A thin gas tube in our CVD injector needs its far end shut. The same piece should guide that end home, because the tube is pushed 230 mm down a blind bore.

The tube is stainless steel, 6 mm outside and 5.05 mm inside. It releases gas through fifty 0.4 mm holes in its side, and any leak at the end would upset the even flow. On the way in it passes a 6.3 mm hole, then the 9.3 mm bore. At the bottom is a pocket 6.3 mm wide and 10.5 mm deep, with a 90° countersunk mouth 9.5 mm across. When fitted, the tube's end stands 4 mm inside the pocket. Leave at least 1 mm there for growth.

The gas is TEOS vapour, ozone or nitrogen at 0.1 bar and 60 to 80 °C; rubber and plastic are not allowed. We use 500 a year.

Closing the tube and finding the pocket are both jobs for a round part, so it is turned from 6 mm bar. 316L suits the gases and matches the tube.

The shank is 4.95 mm thick and 4 mm long. It leaves a ring of 0.05 mm in the tube for braze. Left open, that ring would pass gas through π × 5 × 0.05 = 0.79 mm², as much as six of the metering holes, so a loose push fit will not do.

A head 6 mm across and 1 mm long stops against the tube's end.

Ahead of it a cone narrows to 2 mm over 4 mm. In the 9.3 mm bore the tube can hang 1.65 mm off centre, which puts the tip's edge 2.65 mm out. The pocket's mouth reaches 4.75 mm, so the cone always enters and centres the tube. Head and cone take 5 of the 6.5 mm left in the pocket.

CAD program (build123d, mm):

```python
"""Plug. Shuts a metering tube, and leads it into its pocket."""

from build123d import *

LINE_D = 6
PLUG_D, PLUG_L, PLUG_HEAD_L, PLUG_LEAD, PLUG_TIP = 4.95, 4, 1, 4, 2
UP = (Align.CENTER, Align.CENTER, Align.MIN)
DOWN = (Align.CENTER, Align.CENTER, Align.MAX)

with BuildPart() as plug:
    Cylinder(PLUG_D / 2, PLUG_L, align=DOWN)
    Cylinder(LINE_D / 2, PLUG_HEAD_L, align=UP)
    with Locations((0, 0, PLUG_HEAD_L)):
        Cone(LINE_D / 2, PLUG_TIP / 2, PLUG_LEAD, align=UP)

result = plug.part
```
